- Job: lifts the gear block of a pipe-cutting carriage and so tightens its chain. A wing nut above a spring pulls this part up.
- Datum: the block's top face, heights upward, block at its lowest.
- Block: reamed bore of 12, 15 deep into an open window, crossed by a 6 mm pin 8 below the face.
- Fixed top plate: from 43.5 to 51.5, hole 16.5. The block rises until it meets the plate.
- On the plate: a 3 mm washer, a spring 56 long let down and 36 solid, another 3 mm washer, and an M16 wing nut with an 18 mm threaded body.
- The nut must not come off the top by accident.
- Pull: 1,100 N at work, 1,470 N with the spring solid.
- Outdoors, in rain and grit. 1,000 a year.

The thread's reach comes first. With the block right up and the spring solid, the nut's underside stands 8 + 3 + 36 + 3 = 50 mm above the block. The M16 thread therefore starts at 45 and runs to 153. Below it a plain 15 mm shank passes the plate's hole.

An 11.98 mm spigot, 14 long, fits the block and is cross-drilled for the pin. That is the weakest section: about 44 mm² remains beside the hole, so 1,470 N gives 33 MPa. Free-cutting steel is ample, and it turns quickly.

Above the thread the end drops to 13 mm, under the nut's core, so the nut slips on easily. A groove at 157, 10 mm at its floor, takes a snap-on clip that keeps the nut captive yet comes off with pliers.

It is turned with a tailstock centre, as it is 174 mm long, and zinc plated against rain.

CAD program (OpenSCAD, mm):

```openscad
// Tension screw.

$fn = 96;
eps = 0.01;

SLIP = 0.02;  // located fits; comes off the shaft

// heights from the top of the block
SCREW_D = 16;
SHANK_D = 15;
SCREW_TOP = 160;
SCREW_END_D = 13;

// the thread starts inside the top plate, and gives the nut 68 of travel
THREAD_FROM = 45;
THREAD_TO = 153;
TOP_CLIP_AT = 157;

SPIGOT_D = 12;
SPIGOT_L = 14;
SPIGOT_PIN_D = 6;
SPIGOT_PIN_AT = 8;
SPIGOT_CHAMFER = 0.8;
END_CHAMFER = 0.5;

spigot = SPIGOT_D - SLIP;

// DIN 6799 10
GROOVE_D = 10;
GROOVE_W = 1.25;
groove = [
    [SCREW_END_D, TOP_CLIP_AT],
    [GROOVE_D, TOP_CLIP_AT],
    [GROOVE_D, TOP_CLIP_AT + GROOVE_W],
    [SCREW_END_D, TOP_CLIP_AT + GROOVE_W]
];

// The half section of a turned piece through [diameter, z].
module half_section(corners) {
    polygon([for (c = corners) [c[0] / 2, c[1]]]);
}

module screw_pin() {
    translate([0, 0, -SPIGOT_PIN_AT])
        rotate([90, 0, 0])
            cylinder(d = SPIGOT_PIN_D, h = SPIGOT_D + 2 * eps, center = true);
}

module screw() {
    difference() {
        rotate_extrude()
            half_section(concat(
                [
                    [0, -SPIGOT_L],
                    [spigot - 2 * SPIGOT_CHAMFER, -SPIGOT_L],
                    [spigot, -SPIGOT_L + SPIGOT_CHAMFER],
                    [spigot, 0],
                    [SHANK_D, 0],
                    [SHANK_D, THREAD_FROM - 0.5],
                    [SCREW_D, THREAD_FROM],
                    [SCREW_D, THREAD_TO - 1.5],
                    [SCREW_END_D, THREAD_TO]
                ],
                groove,
                [
                    [SCREW_END_D, SCREW_TOP - END_CHAMFER],
                    [SCREW_END_D - 2 * END_CHAMFER, SCREW_TOP],
                    [0, SCREW_TOP]
                ]
            ));
        screw_pin();
    }
}

screw();
```
